This part joins a robot's wrist housing to its J5 bearing and turns with them. Distances run along the J5 axis from the wrist centre, in mm.

- Wrist housing: flat face at 46, 118 across and open inside 88, in oil. It has metal for M6 threads only up to about 36 forward of the axis.
- Forearm: face at 54, with a lip seal for a 60 mm shaft between 54.5 and 61.5.
- J5 bearing: inner ring from 62 to 77, 35 bore. A ring gear follows it from 77.5, also 35 bore as far as 81, where the cross shaft's outer bearing begins. Eight M5 screws on 48 come through gear and inner ring into this part.
- A 20 mm cross shaft runs through the middle. Its tapered bearing, 37 across and 12 wide, sits at the wrist end.
- Torque 57 N m rated, 140 peak; a tilting moment of up to 150 N m.
- 120 a year.

Every function is a diameter on one axis, so the hub is turned from 42CrMo4 bar. The thin flange and the threads need its strength.

From the wrist outward there is a 118 mm flange, the 60 mm seal land, and a 34.98 mm pilot that centres bearing and ring gear up to 81 mm. The land leaves about 3 mm of metal on each side of the M5 threads, between it and the 37 mm bearing seat.

The flange ends at 53 mm, 1 mm short of the forearm, so it is only 7 mm thick. Eight M6 button heads, 3.3 mm high, sink into 3.5 mm counterbores. They stand on a 104 mm circle at ±50°, ±70°, ±110° and ±155° from the front; the first pair is as far forward as the housing has metal. Two 4 mm dowels locate the joint, and an O-ring in the face keeps the oil in.

The part in build123d (millimetres):

```python
"""J5 hub. Turned along z, which is the distance from the wrist centre."""

import math
from build123d import *

J5_BEARING_Y = -62
J5_RING_CIRCLE = 48
J5_HUB_CIRCLE = 104
J5_HUB_Y = -46
J5_HUB = 118
J5_HUB_BACK = 53
J5_HUB_SEAT = 49.5
J5_HUB_O_RING = (90, 1.5)
J5_HUB_SCREWS, J5_HUB_DOWELS = [s * a for s in (-1, 1) for a in (50, 70, 110, 155)], (90, 270)  # degrees from x, which points to the front, where the load comes in
J5_HUB_END = 81
METRIC = {3: (0.5, 3.4, 6.5, 5.5, 2.5, 5.5), 4: (0.7, 4.5, 8.5, 7, 3, 7), 5: (0.8, 5.5, 9.5, 8.5, 4, 8), 6: (1, 6.6, 11, 10, 5, 10), 8: (1.25, 9, 14.5, 13, 6, 13),
          10: (1.5, 11, 17.5, 16, 8, 16), 12: (1.75, 13.5, 19.5, 18, 10, 18), 16: (2, 17.5, 26, 24, 14, 24)}
PITCH, CLEAR, COUNTERBORE, HEAD, SOCKET, SPANNER = ({m: row[k] for m, row in METRIC.items()} for k in range(6))
ADD = Mode.ADD
CUT = Mode.SUBTRACT
CENTRE = ((0, 0),)
BEARINGS = {"30202": (15, 35, 11.75), "32904": (20, 37, 12), "6912": (60, 85, 13), "6013": (65, 100, 18)}
CROSS_BEARING = BEARINGS["32904"][2]
BEARING_SEAT = {number: outside - 0.02 for number, (_, outside, _) in BEARINGS.items()}


def spot(axis, h, u=0, v=0):
    """The point at h along an axis; u and v are the other two coordinates, in the order x, y, z."""
    return {"x": (h, u, v), "y": (u, h, v), "z": (u, v, h)}[axis]


def on(way, h, u=0, v=0, spin=0):
    """A place whose z points along way ("x", "-y", ...) and whose x points along u."""
    axis = way[-1]
    return Location(Plane(spot(axis, h, u, v), x_dir=spot(axis, 0, 1), z_dir=spot(axis, -1 if way[0] == "-" else 1))) * Rot(0, 0, spin)


def around(d, angles, centre=(0, 0)):
    return [(centre[0] + d / 2 * math.cos(math.radians(a)), centre[1] + d / 2 * math.sin(math.radians(a))) for a in angles]


def circle_of(d, count, first=0, centre=(0, 0)):
    return around(d, [first + 360 * k / count for k in range(count)], centre)


def outline(corners):
    """A sketch through corners (u, v) or (u, v, radius)."""
    points = [c[:2] for c in corners]
    if sum(a[0] * b[1] - b[0] * a[1] for a, b in zip(points, points[1:] + points[:1])) < 0:
        points.reverse()
    with BuildSketch(mode=Mode.PRIVATE) as sketch:
        Polygon(*points, align=None)
        for c in corners:
            if len(c) > 2 and c[2]:
                fillet(sketch.vertices().sort_by_distance((c[0], c[1], 0))[0], c[2])
    return sketch.sketch


def turned(profile, axis="z", at=CENTRE, mode=ADD):
    """Revolves a closed profile of (diameter, h) or (diameter, h, radius) about each place."""
    half = Plane.XZ * outline([(p[0] / 2, *p[1:]) for p in profile])
    solid = Solid.revolve(half.face(), 360, Axis.Z)
    add([on(axis, 0, u, v) * solid for u, v in at], mode=mode)


def stepped(start, steps, edge, hollow, through):
    """The profile of steps (diameter, end), with a lead-in chamfer on each edge of the metal."""
    way, out = math.copysign(edge, steps[0][1] - start), 2 * edge * (1 if hollow else -1)
    points = [(0, start)]
    for k, (d, end) in enumerate(steps):
        first = edge and (k == 0 or (steps[k - 1][0] - d) / out > 1.5)
        last = edge and (through if k == len(steps) - 1 else (steps[k + 1][0] - d) / out > 1.5)
        points += [(d + out, start), (d, start + way)] if first else [(d, start)]
        points += [(d, end - way), (d + out, end)] if last else [(d, end)]
        start = end
    return points + [(0, start)]


def shaft(start, *steps, axis="z", at=CENTRE, edge=0.5):
    turned(stepped(start, steps, edge, False, True), axis, at)


def bore(start, *steps, axis="z", at=CENTRE, edge=0.5, through=False):
    turned(stepped(start, steps, edge, True, through), axis, at, CUT)


def hole(d, h0, h1, axis="z", at=CENTRE):
    bore(h0, (d, h1), axis=axis, at=at, edge=0)


def counterbored(m, face, seat, end, axis="z", at=CENTRE):
    bore(face, (COUNTERBORE[m], seat), (CLEAR[m], end), axis=axis, at=at, edge=0)


def face_groove(inside, cord, face, inward, axis="z", at=CENTRE):
    """Squeezes an O-ring by a quarter under a flat face."""
    outside, floor = inside + 2.8 * cord, face + inward * 0.75 * cord
    turned([(inside, face), (outside, face), (outside, floor), (inside, floor)], axis, at, CUT)


with BuildPart() as part:
    shaft(-J5_HUB_Y, (J5_HUB, J5_HUB_BACK), (60, -J5_BEARING_Y), (34.98, J5_HUB_END))
    bore(-J5_HUB_Y, (BEARING_SEAT["32904"], CROSS_BEARING - J5_HUB_Y), (31, J5_HUB_END), edge=0.3, through=True)
    face_groove(*J5_HUB_O_RING, -J5_HUB_Y, 1)
    counterbored(6, J5_HUB_BACK, J5_HUB_SEAT, -J5_HUB_Y, at=around(J5_HUB_CIRCLE, J5_HUB_SCREWS))
    hole(4.02, -J5_HUB_Y, J5_HUB_BACK, at=around(J5_HUB_CIRCLE, J5_HUB_DOWELS))
    hole(5, -J5_HUB_Y, -J5_BEARING_Y, at=circle_of(J5_RING_CIRCLE, 8))

result = part.part
```
